Design the sliding body of a vacuum cup holder, 20,000 a year and under 5 g, which carries air from a rubber cup below to a side fitting and slides 5 mm in a guide above. From the plane where the cup's 12 mm neck ends, the cup's bore is 5.5 mm for 3.5 mm downward and 7 mm beyond; the fitting's M5 × 0.8 stud, 3.5 mm deep, enters square to the axis at 4.8 mm up, its gasket sealing out to 5.9 mm diameter; the guide's 8 mm nose, with a 5 mm bush, stands at 15.8 mm and must stop at 10.8 mm; and a spring 4.7 mm outside sits at 18.4 mm. A steel pin enters from there, its end seated 10 mm down, with M2.5 thread from 1.4 to 5.5 mm above that end and a 2.97 mm h5 shank from 6.7 mm; a tube tug puts 1,100 N mm into the stem at the bush.

One airtight piece has to hold a cup, a fitting, a pin and a running surface, all but the port on one axis. I turn it from 12 mm hexagon bar in 7075-T6, then drill and tap the port. The flats are 6.9 mm wide and hold the 5.9 mm seal; 10 mm bar would give only 5.8 mm.

Below, a 6 mm shank stretches the cup's bore by 9%, and a 7.5 mm barb catches behind its step. A 4 mm air hole meets the blind port, so nothing needs plugging.

An 8 mm collar ends the stroke at 10.8 mm. The stem is turned to 4.92 mm, and 25 µm of hard nickel brings it to 4.97 mm, for 0.03 mm of play in the bush. Bored for the pin, it sees 1,100 / 10.1 = 108 MPa.

The pin's hole has a reamed H6 mouth for alignment, thread below it and a floor that sets the pin's height. That floor keeps 1.1 mm of metal above the port.

The model, in CadQuery:

```python
"""Body."""

from math import cos, radians, tan
import cadquery as cq

STROKE = 5
LEAD_IN, LEAD_ANGLE = 0.3, 20
LEAD_STEP = LEAD_IN * tan(radians(LEAD_ANGLE))
EDGE_BREAK = 0.1
FACE_INSET = 0.1  # a hexagon's chamfer starts this far inside its flats
PAST_CORNERS = 1.2  # and ends at this multiple of its width
LOWER_BORE = 5
UPPER_BORE = 3
RUN_PLAY = 0.03  # on the diameter, for the stem in its 5 mm bush and for the pin in a 3 mm bush higher in the guide
BODY_AF = 12
BODY_H = 9.3
BODY_CHAMFER = 30  # degrees
SHANK_D, SHANK_L = 6, 3.5
BARB_D, BARB_LAND = 7.5, 0.5
SPIGOT_TIP_D, SPIGOT_L = 5.6, 6
AIR_D = 4
PORT_UP = 4.8  # port axis above the hexagon's underside
PORT_D, PORT_PITCH = 5, 0.8  # M5 pneumatic port
PORT_TAP_L, PORT_DRILL_L = 7.2, 8.4
DRILL_POINT = 140  # degrees
STOP_D, STOP_H, STOP_CHAMFER = 8, 1.5, 0.25  # the collar that ends the stroke
STEM_NICKEL = 0.025  # a wearing coat, which brings the stem to its running size
STEM_D = LOWER_BORE - RUN_PLAY - 2 * STEM_NICKEL
STEM_IN = 2.6  # the extended stem reaches this far into the guide; its end seats the spring
PIN_D = UPPER_BORE - RUN_PLAY
PIN_HOLE_L = 10
PILOT_L = 4.7  # the hole's reamed mouth
PIN_THREAD_D = 2.5
PIN_PITCH = 0.45
PIN_TAP_DRILL, PIN_TAP_L = PIN_THREAD_D - PIN_PITCH, 9.3
STOP_TOP = BODY_H + STOP_H
STEM_TOP = STOP_TOP + STROKE + STEM_IN


def point_length(d):
    """Length of the cone that a drill leaves."""
    return d / 2 / tan(radians(DRILL_POINT / 2))


def turned(plane, points):
    """Revolves a closed profile about the workplane's y axis."""
    return plane.polyline(points).close().revolve(360, (0, 0, 0), (0, 1, 0))


def hexagon(af, height, angle):
    """A length of hexagon bar on z = 0, its corners on x, chamfered at both ends."""
    face_r, out_r = af / 2 - FACE_INSET, af * PAST_CORNERS / 2
    drop = (out_r - face_r) * tan(radians(angle))
    envelope = turned(
        cq.Workplane("XZ"),
        [(0, 0), (face_r, 0), (out_r, drop), (out_r, height - drop), (face_r, height), (0, height)],
    )
    return cq.Workplane("XY").polygon(6, af / cos(radians(30))).extrude(height).intersect(envelope)


bar = hexagon(BODY_AF, BODY_H, BODY_CHAMFER)
tap_drill = PORT_D - PORT_PITCH

# barbed spigot, collar and stem
spindle = turned(
    cq.Workplane("XZ"),
    [
        (0, -SPIGOT_L),
        (SPIGOT_TIP_D / 2, -SPIGOT_L),
        (BARB_D / 2, -SHANK_L - BARB_LAND),
        (BARB_D / 2, -SHANK_L),
        (SHANK_D / 2, -SHANK_L),
        (SHANK_D / 2, BODY_H),
        (STOP_D / 2, BODY_H),
        (STOP_D / 2, STOP_TOP - STOP_CHAMFER),
        (STOP_D / 2 - STOP_CHAMFER, STOP_TOP),
        (STEM_D / 2, STOP_TOP),
        (STEM_D / 2, STEM_TOP - LEAD_IN),
        (STEM_D / 2 - LEAD_STEP, STEM_TOP),
        (0, STEM_TOP),
    ],
)

# pilot and tapped hole for the pin
pin_hole = turned(
    cq.Workplane("XZ", origin=(0, 0, STEM_TOP)),
    [
        (0, 0),
        (PIN_D / 2 + EDGE_BREAK, 0),
        (PIN_D / 2, -EDGE_BREAK),
        (PIN_D / 2, -PILOT_L),
        (PIN_THREAD_D / 2, -PILOT_L),
        (PIN_THREAD_D / 2, -PIN_TAP_L),
        (PIN_TAP_DRILL / 2, -PIN_TAP_L),
        (PIN_TAP_DRILL / 2, -PIN_HOLE_L),
        (0, -PIN_HOLE_L),
    ],
)

# air passage, up to the port
air = cq.Workplane("XY", origin=(0, 0, -SPIGOT_L)).circle(AIR_D / 2).extrude(SPIGOT_L + PORT_UP)

# tapped port
port = turned(
    cq.Workplane("XY", origin=(0, -BODY_AF / 2, PORT_UP)),
    [
        (0, 0),
        (PORT_D / 2 + EDGE_BREAK, 0),
        (PORT_D / 2, EDGE_BREAK),
        (PORT_D / 2, PORT_TAP_L),
        (tap_drill / 2, PORT_TAP_L),
        (tap_drill / 2, PORT_DRILL_L),
        (0, PORT_DRILL_L + point_length(tap_drill)),
    ],
)

result = bar.union(spindle).cut(pin_hole).cut(air).cut(port)
```
